Two status lights, activity and fault, reach a drive tray from its side and must show at its front. Datum: mid-width of the tray, y into the bay; everything lies at one height.

- Light arrives through two 2.1 mm round ports in the left side wall, centred on y = -16 and y = -12. The wall's inner face is x = -49.3.
- It must show at x = -42.8 and x = -40.6, flush with a face at y = -20.4. The holes there are 1.5 mm, with crush ribs that leave 1.32 mm.
- The panel with these holes is 1.6 mm thick. From the holes' mid-height upward its face is bevelled, and at their upper edge it lies 0.35 mm further back. It slides 3 mm toward the ports and back, carrying this piece with it.
- The piece is pressed in from behind and must stop at the right depth.
- The two signals should stay distinct.
- 200,000 a year.

Each signal has to turn a right angle in a few millimetres, so I guide it through a solid limb of clear PC, 1.4 mm in diameter. The bend's radius is 2.8 mm, twice the diameter, because a tighter turn would let more light escape.

The limbs nest: the front port feeds the outer lens and the rear port the inner one, so they never cross. Both lie in one plane, and a polished two-plate mould can part through their middle without slides.

The side ends stop 0.2 mm short of the wall. When the panel slides, they enter the ports with 0.35 mm clear all round.

A small tie, 1.2 mm long and 1 mm thick, joins the limbs just behind the panel. It makes them one piece to handle and acts as the shoulder that sets the depth. The lenses are 0.08 mm tight on the crush ribs. Their ends are flat at y = -20.4, so the lower half of each is flush with the face, and the upper half stands up to 0.33 mm proud of the bevel. The tie can leak a little light from one limb to the other, which I accept and will check on samples.

The model, in CadQuery:

```python
"""Light pipe."""

import cadquery as cq

PLAY = 0.2
BEZEL_FRONT = -18.6
ROOM_LEFT = -49.3
FACE_Y = -20.4
FACE_BACK = BEZEL_FRONT - PLAY
LENS_X = (-42.8, -40.6)
PIPE_D = 1.4
PIPE_Y = (-16, -12)
PIPE_R = 2.8
TIE_L = 1.2
TIE_T = 1

pipe = cq.Workplane("XY", origin=(LENS_X[0], FACE_BACK, 0)).box(
    LENS_X[1] - LENS_X[0], TIE_L, TIE_T, centered=(False, False, True)
)

for x, y in zip(LENS_X, PIPE_Y):
    path = (
        cq.Workplane("XY")
        .moveTo(x, FACE_Y)
        .lineTo(x, y - PIPE_R)
        .tangentArcPoint((-PIPE_R, PIPE_R))
        .lineTo(ROOM_LEFT + PLAY, y)
    )
    pipe = pipe.union(
        cq.Workplane("XZ", origin=(x, FACE_Y, 0)).circle(PIPE_D / 2).sweep(path)
    )

result = pipe
```
